Liquid spilled on a centrifuge's top can drip through two slots toward its mains power supply, and has to be caught and led past it to drains in the chassis floor. In mm from rotor axis and bench, the drips fall at x ±111 to ±116, y -121 to -77; the supply spans x ±112.5, y -191.5 to -67.5 and reaches z 81, with a fan in its top that needs air, and the drains lie beside it from x ±116 outward. From x 95.5 to 112.5 the supply is only a ledge at z 68, with open mains terminals up to z 70.5. Two steel stays at y -126 offer flat inner faces at x ±115 up to z 104, with holes for M4 screws at z 89, and cables cross at z 114 behind the supply; one for each of 3,000 machines a year.

Drips near the supply's edges must leave sideways, never over the front or back. So the sheet has lips 8 mm high at front and rear, and its two sides are bent down as eaves.

The eaves end at 63 mm, 5 mm below the supply's ledge. Their inner faces stand 1.5 mm outside its sides, so water falls beside the supply, next to the drains. The terminals set this length: on eaves that ended at 76 mm, 5 mm below the supply's top but 8 mm above the ledge, a drop 5 mm wide would overhang the ledge by 0.5 mm, and water could reach the mains. The sheet lies at 100 mm, which leaves the supply's fan 19 mm for its air, and the lips end at 108 mm, under the cables.

The eaves are 230 mm apart outside and fit between the stays. Each carries one pressed M4 nut, so the screws go in from outside, where a driver reaches them.

The roof carries only water, so 1 mm of DC01 is enough. It is cut by laser and bent, lips first, without press tools, and zinc-plated against the wet.

The part in CadQuery (millimetres):

```python
"""Roof. Its lips lead what comes in by the hook slots to the eaves, beside the supply."""

import cadquery as cq

SEAM = 40
ROOF_T = 1
CLINCH = 5.4
FLOOR = SEAM
ROOF_Z, ROOF_Y, ROOF_EAVES, ROOF_LIP = 100, (-189, -64), 63, 8  # a roof keeps spills off the supply and its terminals
CHEEK_X = 111
STAY_Y = -126
STAY_CRANK = 4
STAY_ROOF = 49

(front, rear), half, top = ROOF_Y, CHEEK_X + STAY_CRANK, ROOF_Z + ROOF_T
middle, depth = (front + rear) / 2, rear - front

# The cover, bent down to the eaves at both sides
cover_inside = (
    cq.Workplane("XY", origin=(0, middle, ROOF_EAVES))
    .box(2 * (half - ROOF_T), depth - 8, ROOF_Z - ROOF_EAVES, centered=(True, True, False))
    .edges("|Y and >Z")
    .fillet(ROOF_T)
)
cover = (
    cq.Workplane("XY", origin=(0, middle, ROOF_EAVES))
    .box(2 * half, depth - 8, top - ROOF_EAVES, centered=(True, True, False))
    .edges("|Y and >Z")
    .fillet(2 * ROOF_T)
    .cut(cover_inside)
)

# The lips, bent up at the front and the rear
lips_inside = (
    cq.Workplane("XY", origin=(0, middle, top))
    .box(2 * (half - 4), depth - 2 * ROOF_T, ROOF_LIP - ROOF_T, centered=(True, True, False))
    .edges("|X and <Z")
    .fillet(ROOF_T)
)
lips = (
    cq.Workplane("XY", origin=(0, middle, ROOF_Z))
    .box(2 * (half - 4), depth, ROOF_LIP, centered=(True, True, False))
    .edges("|X and <Z")
    .fillet(2 * ROOF_T)
    .cut(lips_inside)
)

# Holes for the pressed nuts, through both sides
screws = (
    cq.Workplane("YZ", origin=(0, STAY_Y, FLOOR + STAY_ROOF))
    .circle(CLINCH / 2)
    .extrude(half + 1, both=True)
)

result = cover.union(lips).cut(screws)
```
